- Joins two open-topped raceway channels end to end and covers their sawn edges. 20,000 a year.
- Datums: middle of the run; channel's inside face ("out" is away from the cords).
- Channels: 240 x 100 mm inside, corners R15, wall 3.5. One enters from each end.
- Rail zones to keep clear, out to 9: 30 wide, 77 above the floor; 35 wide, 89 either side of centre underneath.
- Eight M5 insert nuts, one per rail and end, 20.5 from the middle: hole 6.4, flange 9 x 1 with its inner face 9.5 out.
- Knob hubs, 16 across, land 15.5 out; 27 mm rims start 22 out.
- Each screw pushes its nut out and the channel's wall in with 220 N.
- Reach 50 each way at most; take 6 or less from the cable space.
- -25 to +60 °C, UL 94 V-0, low cost.
- Mould: four side slides at most.

The screws try to spread the part: 220 N pushes each nut out and the channel's wall in. I close that loop through a liner inside the channel, a web in the middle, and a frame that carries eight lugs.

Rigid PVC is cheap and resists flame by nature. It is injection moulded, parted in the middle of the run, with slides at the sides and underneath for the frame's pockets and the nut holes.

The liner is 4.5 mm thick at the middle, where it bends most, and thins to a 0.7 mm rounded nose for the cords. It takes 4.75 mm from the cable space. Each lug is 5 mm thick round its nut and 6 mm nearer the frame: 220 N x 8.5 mm / 82 mm³ = 23 MPa where the haunch ends, against a yield near 50 at room temperature. At 60 °C the yield is only about half that, so the lugs have next to no margin there, and under the lasting load they creep and the clamp eases. Clamped samples must still hold their channels after a long soak at 60 °C before the part is released.

The frame stops at 21 mm, 1 mm under the knob rims. The sockets flare from 4.0 mm at the web to 5.4 mm at the mouth, so narrow ribs with parallel crests, 3.8 mm apart, guide the channel's floor.

CAD program (FreeCAD, mm):

```python
"""Body."""

import math
import FreeCAD as App
import Part
from FreeCAD import Vector

DRAFT = 0.6
SLOPE = math.tan(math.radians(DRAFT))
WALL, ROOT_R = 2.2, 0.6
WIDTH, HEIGHT, CORNER = 240, 100, 15
CHANNEL_WALL = 3.5
FLAT = WIDTH / 2 - CORNER
SIDE_RAIL, FLOOR_RAIL = 77, 89  # height of the side rails; floor rails from the middle
SIDE_RELIEF, FLOOR_RELIEF = 30, 35
LINER_REACH, LINER_PLAY, LINER_TIP_R = 43, 0.25, 2.5
LINER_MIDDLE, LINER_EDGE, NOSE_R = 4.5, 0.7, 0.3  # thickness in the middle
SHELL_REACH, SHELL_LEVEL, SHELL_EDGE = 30, 6.5, 1.7
SHELL_TOP = SIDE_RAIL - SIDE_RELIEF / 2
SOCKET = CHANNEL_WALL + 2 * LINER_PLAY  # width at the web
WEB, FIN_TOP, FIN_LEVEL, FIN_R = 3, 89, 8, 4
WEB_R = 1
BEARING_PLAY, BEARING_WIDTH, RAMP = 0.3, 1.2, 4
FRAME_REACH, FRAME_LEVEL, POCKET_LEVEL = 10, 21, 6.5
SIDE_RIBS, CORNER_RIB = (15, 50), 108
FLOOR_RIB_COUNT, FLOOR_RIB_PITCH = 6, 27.6
FLOOR_RIBS = [FLOOR_RIB_PITCH * (i + 0.5) for i in range(FLOOR_RIB_COUNT // 2)]
GUSSET_ROOT, GUSSET_TIP, FLOOR_GUSSET_TIP, GUSSET_R = 19, 10.5, 12, 3
STUD_D, STUD_LEVEL, STUD_REACH = 3.4, 6.7, SHELL_REACH + 1  # a round ejector pad ends each side gusset
GATE_RIB, TIE_RIB, STEP_R = 3.5, 3, 4
LUG_REACH, LUG_WIDTH, LUG_R, PAD_WIDTH = 30, 16, 2, 9
LUG_BACK, LUG_PLATE, LUG_FACE = 9.5, 12.5, 15.5
SCREW_Y = 20.5
EJECTOR_D, EJECTOR_DEPTH = 4, 0.2
SEAT_R = 2  # where the back steps in for the nut's flange
PAD_ROOT, HAUNCH_R = 14.5, 2  # under the knob the pad widens toward the frame
FRAME_TOP = SIDE_RAIL + LUG_WIDTH / 2
NUT_HOLE = 6.4
FLANGE_D = 9
FLANGE = 1
NUT_SEAT = LUG_BACK + FLANGE


def on_side(height):
    """A plane on the right wall: Y along the run, Z outward."""
    return App.Placement(Vector(WIDTH / 2, 0, height), App.Rotation(Vector(0, 1, 0), 90))


def on_floor(x):
    """A plane under the floor: Y along the run, Z outward."""
    return App.Placement(Vector(x, 0, 0), App.Rotation(Vector(0, 1, 0), 180))


def placed(part, *planes):
    """A copy of the part on each of the planes."""
    copies = []
    for plane in planes:
        moved = part.copy()
        moved.Placement = plane.multiply(moved.Placement)
        copies.append(moved)
    return Part.makeCompound(copies)


def polygon(*points):
    """A closed outline through the points."""
    return Part.makePolygon([*points, points[0]])


def rounded(solid, radius, *points):
    """The solid with a radius on each edge that runs through one of the points."""
    spots = [Part.Vertex(point) for point in points]
    edges = [edge for edge in solid.Edges if any(edge.distToShape(spot)[0] < 1e-4 for spot in spots)]
    return solid.makeFillet(radius, edges)


def wedge(start, end, near, far):
    """A block along the run from start to end, where its (half width, bottom, top) are near and far."""
    return Part.makeWedge(
        -near[0], start, near[1], far[1], -far[0],
        near[0], end, near[2], far[2], far[0],
    )


def at(y, level):
    """A point of a section across the floor."""
    return Vector(0, y, -level)


def rounded_section(outline, radius, *corners):
    """The face in an outline, with a radius at the corners."""
    slab = Part.Face(outline).extrude(Vector(1, 0, 0))
    slab = rounded(slab, radius, *[corner + Vector(0.5, 0, 0) for corner in corners])
    return min(slab.Faces, key=lambda face: face.CenterOfMass.x)


def u_band(section, top):
    """A section of (y, level), swept along the floor, round the corner and up the right wall."""
    centre, axis = Vector(FLAT, 0, CORNER), Vector(0, -1, 0)
    corner = section.translated(Vector(FLAT, 0, 0))
    side = corner.rotated(centre, axis, 90)
    return section.extrude(Vector(FLAT, 0, 0)).multiFuse([
        corner.revolve(centre, axis, 90),
        side.extrude(Vector(0, 0, top - CORNER)),
    ])


def tongue(width, base, root, tip, reach):
    """A drafted rib along the run from the frame to reach; its crest falls from level root to level tip."""
    length = reach - FRAME_REACH
    return wedge(FRAME_REACH, reach, (width / 2, base, root), (width / 2 - SLOPE * length, base, tip))


def liner():
    """Crowned on the cable side, and thinning to a rounded nose that fibres ride over."""
    crown, edge = -LINER_PLAY - LINER_MIDDLE, -LINER_PLAY - SLOPE * LINER_REACH
    nose = at(LINER_REACH, edge - LINER_EDGE)
    back = Part.makePolygon([at(0, crown), at(0, -LINER_PLAY), at(LINER_REACH, edge), nose])

    # The crest leaves the crown at the draft angle
    rise = edge - LINER_EDGE - crown
    start, chord = math.radians(DRAFT), math.atan2(rise, LINER_REACH)
    half = math.hypot(LINER_REACH, rise) / 2 / math.cos((chord - start) / 2)
    lean = (chord + start) / 2
    middle = at(half * math.cos(lean), crown + half * math.sin(lean))
    crest = Part.Arc(nose, middle, at(0, crown)).toShape()
    section = rounded_section(Part.Wire([*back.Edges, crest]), NOSE_R, nose)

    tip = HEIGHT - SLOPE * LINER_REACH
    top = Part.Face(polygon(
        Vector(0, 0, HEIGHT), Vector(0, LINER_REACH, tip), Vector(0, LINER_REACH, FIN_TOP),
        Vector(0, 2 * LINER_REACH, FIN_TOP), Vector(0, 2 * LINER_REACH, 2 * HEIGHT), Vector(0, 0, 2 * HEIGHT),
    )).extrude(Vector(WIDTH, 0, 0))
    top = rounded(top, LINER_TIP_R, Vector(WIDTH / 4, LINER_REACH, tip))
    return u_band(section, HEIGHT).cut(top)


def bearing_rib(crest, base, reach):
    """A low rib along the run that the channel bears on; at reach it has run out into the wall at level base."""
    root, tip = BEARING_WIDTH / 2, BEARING_WIDTH / 2 - SLOPE * reach
    bottom = crest - SOCKET
    outline = Part.Face(polygon(
        Vector(-root, 0, bottom), Vector(root, 0, bottom), Vector(tip, reach, bottom), Vector(-tip, reach, bottom),
    )).extrude(Vector(0, 0, 2 * SOCKET))
    x = -BEARING_WIDTH
    profile = Part.Face(polygon(
        Vector(x, 0, crest), Vector(x, reach - RAMP, crest), Vector(x, reach, base), Vector(x, 0, base),
    )).extrude(Vector(2 * BEARING_WIDTH, 0, 0))
    return profile.common(outline)


def shell_and_frame():
    """The web that stops both channels, the socket's flared outer wall, and the frame before its pockets are cut."""
    root = at(WEB / 2, SOCKET - LINER_PLAY)
    foot = at(FRAME_REACH, SHELL_LEVEL + SLOPE * (SHELL_REACH - FRAME_REACH))
    outline = polygon(
        at(0, -1), at(WEB / 2, -1), root, at(SHELL_REACH, SHELL_LEVEL - SHELL_EDGE), at(SHELL_REACH, SHELL_LEVEL),
        foot, at(FRAME_REACH, FRAME_LEVEL), at(0, FRAME_LEVEL),
    )
    return u_band(rounded_section(outline, ROOT_R, root, foot), FRAME_TOP)


def gusset(tip):
    """A tapered rib from the frame to the shell's mouth."""
    width = WALL + 2 * SLOPE * (SHELL_REACH - FRAME_REACH)
    rib = tongue(width, SHELL_LEVEL - SHELL_EDGE / 2, GUSSET_ROOT, tip, SHELL_REACH)
    return rounded(rib, GUSSET_R, Vector(0, SHELL_REACH, tip))


def stud():
    """A bead along a gusset's root, whose end takes an ejector pin."""
    length = STUD_REACH - FRAME_REACH
    return Part.makeCone(
        STUD_D / 2, STUD_D / 2 + SLOPE * length, length, Vector(0, STUD_REACH, STUD_LEVEL), Vector(0, -1, 0)
    )


def pad_outline(level):
    """The lug's pad at a level, drafted at its sides and tip."""
    inset = SLOPE * (level - LUG_PLATE)
    flare = (PAD_ROOT - PAD_WIDTH) / 2 / (LUG_REACH - FRAME_REACH + 1)
    side = inset * math.hypot(1, flare)
    root, tip = PAD_ROOT / 2 - side, PAD_WIDTH / 2 - side + flare * inset
    return polygon(
        Vector(-root, FRAME_REACH - 1, level), Vector(root, FRAME_REACH - 1, level),
        Vector(tip, LUG_REACH - inset, level), Vector(-tip, LUG_REACH - inset, level),
    )


def lug():
    """A plate with a raised pad and a haunch at its root; its back is stepped for the nut's flange."""
    tip = LUG_WIDTH / 2 - SLOPE * (LUG_REACH - FRAME_REACH)
    plate = rounded(
        tongue(LUG_WIDTH, LUG_BACK - 1, LUG_PLATE, LUG_PLATE, LUG_REACH),
        LUG_R,
        Vector(-tip, LUG_REACH, LUG_PLATE - 1),
        Vector(tip, LUG_REACH, LUG_PLATE - 1),
    )
    pad = Part.makeLoft([pad_outline(LUG_PLATE), pad_outline(LUG_FACE + HAUNCH_R)], True, True)
    face = rounded(
        Part.makeBox(2 * LUG_WIDTH, LUG_REACH, LUG_FACE, Vector(-LUG_WIDTH, FRAME_REACH, LUG_FACE)),
        HAUNCH_R,
        Vector(0, FRAME_REACH, LUG_FACE),
    )
    step = -FLANGE_D / 2 - SEAT_R
    seat = rounded(
        Part.makeBox(2 * LUG_WIDTH, LUG_REACH, LUG_BACK, Vector(-LUG_WIDTH, step, -LUG_BACK)),
        SEAT_R,
        Vector(0, step, 0),
    )
    seat = seat.rotated(Vector(0, 0, 0), Vector(1, 0, 0), DRAFT).translated(Vector(0, SCREW_Y, NUT_SEAT))
    hole = Part.makeCylinder(NUT_HOLE / 2, 2 * LUG_FACE, Vector(0, SCREW_Y, 0))
    mark = Part.makeCylinder(
        EJECTOR_D / 2,
        2 * EJECTOR_DEPTH,
        Vector(0, LUG_REACH - EJECTOR_DEPTH, (NUT_SEAT + LUG_FACE) / 2),
        Vector(0, 1, 0),
    )  # the ejector pin's round mark on the tip
    return plate.fuse(pad).cut(face).cut(seat).cut(hole).cut(mark)


def relief(width):
    """Room for one of the channel's rails, right up to the web."""
    flare = SLOPE * LINER_REACH
    level = LUG_BACK - SLOPE * SCREW_Y
    room = wedge(
        WEB / 2,
        WEB / 2 + LINER_REACH,
        (width / 2, -level, level),
        (width / 2 + flare, -level - flare, level + flare),
    )
    return rounded(room, WEB_R, Vector(0, WEB / 2, level))


def pocket(plane_at, start, end, floor, y=0, width=2 * (FRAME_REACH - WALL)):
    """A drafted pocket in the frame, between the cross ribs at start and end."""
    inset = SLOPE * (FRAME_LEVEL - floor)
    a, b = (end - start - WALL) / 2, width / 2
    c, d = a - inset, b - inset
    room = rounded(
        wedge(floor, FRAME_LEVEL, (c, -d, d), (a, -b, b)),
        ROOT_R,
        Vector(-c, floor, 0), Vector(c, floor, 0), Vector(0, floor, -d), Vector(0, floor, d),
    )
    room = room.rotated(Vector(0, 0, 0), Vector(1, 0, 0), 90).translated(Vector(0, y, 0))
    return placed(room, plane_at((start + end) / 2))


def fin():
    """The top of the web, and the radius in which the web meets the liner all round."""
    x, level = WEB / 2, -LINER_PLAY - SLOPE * (WEB / 2 + WEB_R)
    sides = Part.makePolygon([
        at(x, level + WEB_R), at(x - WEB_R, level + WEB_R), at(x - WEB_R, level - WEB_R),
        at(x + WEB_R, level - WEB_R), at(x + WEB_R, level),
    ])
    middle = WEB_R * (1 - math.sqrt(0.5))
    hollow = Part.Arc(at(x + WEB_R, level), at(x + middle, level + middle), at(x, level + WEB_R)).toShape()
    root = Part.Face(Part.Wire([*sides.Edges, hollow]))
    wall = rounded(
        Part.makeBox(FIN_LEVEL + 1, WEB / 2, FIN_TOP - SIDE_RAIL, Vector(WIDTH / 2 - 1, 0, SIDE_RAIL)),
        FIN_R,
        Vector(WIDTH / 2 + FIN_LEVEL, WEB / 4, FIN_TOP),
    )
    return wall.fuse(u_band(root, FIN_TOP))


twin, tie = FRAME_REACH - 1.5 * WALL, (TIE_RIB - WALL) / 2

# One quarter: web, shell, frame, gussets, lugs and liner
body = (
    shell_and_frame()
    .fuse(placed(gusset(GUSSET_TIP), *map(on_side, SIDE_RIBS)))
    .fuse(placed(stud(), *map(on_side, SIDE_RIBS)))
    .fuse(placed(gusset(GUSSET_TIP), on_floor(CORNER_RIB)))
    .fuse(placed(gusset(FLOOR_GUSSET_TIP), *map(on_floor, FLOOR_RIBS)))
)
for rail, width in ((on_side(SIDE_RAIL), SIDE_RELIEF), (on_floor(FLOOR_RAIL), FLOOR_RELIEF)):
    body = body.fuse(placed(lug(), rail)).cut(placed(relief(width), rail))
body = body.fuse(fin()).fuse(liner())

# Ribs on liner and shell hold the channel's floor straight, and one backs it over each screw
liner_rib = bearing_rib(-LINER_PLAY, -LINER_PLAY - LINER_EDGE, LINER_REACH - 1)
shell_rib = bearing_rib(CHANNEL_WALL + BEARING_PLAY - LINER_PLAY, SHELL_LEVEL - SHELL_EDGE, SHELL_REACH - 1)
body = (
    body.fuse(placed(liner_rib, *map(on_floor, (*FLOOR_RIBS, FLOOR_RAIL))))
    .fuse(placed(shell_rib, *map(on_floor, FLOOR_RIBS)))
)

# At its top the frame steps down to the lugs, in a radius that leaves no notch at their roots
corner = Vector(WIDTH / 2 + LUG_FACE + 1, 0, SIDE_RAIL + TIE_RIB / 2)
body = body.cut(
    rounded(
        Part.makeBox(FRAME_LEVEL, FRAME_REACH + HAUNCH_R, LUG_WIDTH, corner),
        STEP_R,
        corner + Vector(0, FRAME_REACH / 2, 0),
    )
)

# Pockets up the side; a short third rib parts the one between the knobs
body = body.cut(pocket(on_side, *SIDE_RIBS, POCKET_LEVEL))
for end, floor in ((SHELL_TOP - WALL / 2, POCKET_LEVEL), (SIDE_RAIL - tie, LUG_PLATE)):
    body = body.cut(pocket(on_side, SIDE_RIBS[1], end, floor, (WALL + twin) / 2, twin))
body = body.cut(pocket(on_side, SIDE_RAIL + tie, FIN_TOP, LUG_PLATE))

# Pocket round the corner
bend = Part.makeCylinder(
    CORNER + POCKET_LEVEL, 2 * FRAME_REACH, Vector(FLAT, -FRAME_REACH, CORNER), Vector(0, 1, 0)
)
body = body.cut(
    pocket(on_side, -FRAME_LEVEL - WALL, SIDE_RIBS[0], CORNER_RIB + WALL / 2 - WIDTH / 2).cut(bend)
)

# Pockets underneath; the thicker rib in the middle takes the gate, and one rib ties each pair of lugs
for start, end in zip([(GATE_RIB - WALL) / 2, *FLOOR_RIBS], FLOOR_RIBS):
    body = body.cut(pocket(on_floor, start, end, POCKET_LEVEL))
for start, end in ((FLOOR_RIBS[-1], FLOOR_RAIL - tie), (FLOOR_RAIL + tie, CORNER_RIB)):
    body = body.cut(pocket(on_floor, start, end, LUG_PLATE))

body = body.fuse(body.mirror(Vector(0, 0, 0), Vector(0, 1, 0)))
body = body.fuse(body.mirror(Vector(0, 0, 0), Vector(1, 0, 0)))
result = body.removeSplitter()
Part.show(result)
```
